A field robot carries crates on its lid, which must also keep rain off the electronics.

- Datum: the middle of the opening.
- Fixed end pieces begin at x = ±630; water must drain between them and the lid. The top rails' outer faces are at y = ±378.5, the side panels' at ±380. The panels end 7 mm below the lid's underside.
- Below the lid lie twelve cross ribs, 25 wide, at x = -550 to 550 in steps of 100. They will be bonded to it.
- A 20 mm foam gasket runs round the edge, with 4 mm spacers in it over M4 threads: at y = ±362.5, x = -600 to 600 in steps of 200; and at x = ±616, y = ±72 and ±216.
- Two flush pulls, 44 x 96, sit at x = ±300.
- Load: 500 N on a 100 mm foot anywhere, 1,000 N in a bump.
- 50 a year.

The ribs leave 75 mm of free sheet. A 100 mm foot presses with 0.064 MPa, so 1.5 mm sheet sees 0.5 x 0.064 x (75 / 1.5)² = 80 MPa, and 160 in a bump. 5052-H32 typically yields at 193, so this thickness is enough and keeps the lid light to lift.

It is cut by laser and bent down along both long sides. The 8 mm flanges hang just outside the top rails and end 0.5 mm above the side panels, so rain runs down the outside. They also stiffen the edge, which keeps the gasket squeezed between screws 200 mm apart.

The ends stay flat and stop 3 mm short of the end pieces; those gaps drain to the sides. The 22 screw holes are 5 mm, for some play over so long a part. The openings for the pulls lie midway between two ribs, so no rib is cut.

CAD program (CadQuery, mm):

```python
"""Lid. Its flanges shed the rain over the side panels, and keep the gasket squeezed between the screws."""

import cadquery as cq

BODY_W = 760
SHEET = 1.5
INNER_Y = BODY_W / 2 - SHEET
CAP_X = 630
LID_RAIL_X = CAP_X + 5
LID_DRAIN, LID_FLANGE, LID_SEAM = 3, 8, 0.5  # the gaps at the caps drain to both sides, where the lid turns down over the rails
LID_L = 2 * (CAP_X - LID_DRAIN)
LID_W = BODY_W + 2 * LID_SEAM
LID_SCREW_X, LID_SCREW_Y, LID_END_Y = range(-600, 601, 200), INNER_Y - 16, (-216, -72, 72, 216)
LID_END_X = LID_RAIL_X - 19
LID_SCREWS = [(x, s * LID_SCREW_Y) for x in LID_SCREW_X for s in (-1, 1)] + [(s * LID_END_X, y) for y in LID_END_Y for s in (-1, 1)]
PULL_X = 300
PULL = (44, 96)


def block(width, height, radius):
    """Block as long as the lid, standing on the hem, with its upper long edges rounded."""
    return (
        cq.Workplane("XY", origin=(0, 0, hem))
        .box(LID_L, width, height, centered=(True, True, False))
        .edges("|X and >Z")
        .fillet(radius)
    )


hem = SHEET - LID_FLANGE
# bent at an inside radius of the sheet's thickness
part = block(LID_W, LID_FLANGE, 2 * SHEET).cut(block(LID_W - 2 * SHEET, LID_FLANGE - SHEET, SHEET))

screws = cq.Workplane("XY").pushPoints(LID_SCREWS).circle(2.5).extrude(SHEET)
pulls = (
    cq.Workplane("XY")
    .pushPoints([(-PULL_X, 0), (PULL_X, 0)])
    .rect(PULL[0] + 0.5, PULL[1] + 0.5)
    .extrude(SHEET)
    .edges("|Z")
    .fillet(6)
)

result = part.cut(screws).cut(pulls)
```
